A robot's chest shows a short glowing line, upright and orange, lit by a small LED board from inside. Design the piece that people see lit and that also holds the board.

- Opening in the shell: 7.4 × 56.4 mm with corners of 3.2 mm radius. The shell is 3.5 mm thick there, with a flat area of 18 × 70 mm behind it.
- Board: 18 × 64 × 1.6 mm, with 2.4 mm holes 54 mm apart on its long middle line. Its LEDs face forward; single dots of light should not show.
- A battery stands 11.5 mm behind the flat area, and the board's leads need about 3 mm of that.
- The board must be replaceable; the visible piece may stay in the shell for good.

Indoor use, with no load beyond a few grams and the odd fingertip. 50 pieces a year.

One piece can be diffuser and board holder together. At 50 a year I print it in translucent orange PETG, front face down so that the visible side comes out flat.

The bar is 7 × 56 mm, 0.2 mm smaller than the opening on every side. It is 4 mm high and so stands 0.5 mm proud of the shell. Behind it a plate of 14 × 66 × 2 mm forms a rim that is glued to the shell's flat area and stops light leaking round the edge. In the print this rim overhangs the bar by 3.5 mm at the sides and 5 mm at the ends, so it needs supports under it; their marks are sanded flat before gluing.

Two posts of 6.4 mm diameter hold the board 6.5 mm behind that area. That leaves 4.5 mm between board and plate, in which the LEDs' light spreads before it enters the plastic, and 3.4 mm behind the board for its leads. Blind 1.8 mm holes in the posts take small tapping screws, so the board can be changed.

The model, in CadQuery:

```python
"""Strip light."""

import cadquery as cq

FINE_TAPPING_PILOT = 1.8
TRUNK_WALL = 2.5
STRIP_L = 56
STRIP_W = 7
LIGHT_BOARD_HOLES = 54
SIDES = (1, -1)

LIGHT_SCREWS = [(0, s * LIGHT_BOARD_HOLES / 2) for s in SIDES]
LIGHT_GAP = 6.5  # from a diffuser's seat to its board


def board_posts():
    """The back of a diffuser: a plate with two posts for the light board."""
    plate = (
        cq.Workplane("XY")
        .box(14, 66, 2, centered=(True, True, False))
        .edges("|Z")
        .fillet(3)
        .translate((0, 0, -2))
    )
    ends = cq.Workplane("XY", origin=(0, 0, -LIGHT_GAP)).pushPoints(LIGHT_SCREWS)
    posts = ends.circle(6.4 / 2).extrude(LIGHT_GAP)
    pilots = ends.circle(FINE_TAPPING_PILOT / 2).extrude(LIGHT_GAP - 1, combine=False)
    return plate.union(posts).cut(pilots)


strip = (
    cq.Workplane("XY")
    .box(STRIP_W, STRIP_L, TRUNK_WALL + 1.5, centered=(True, True, False))
    .edges("|Z")
    .fillet(3)
    .union(board_posts())
)

result = strip
```
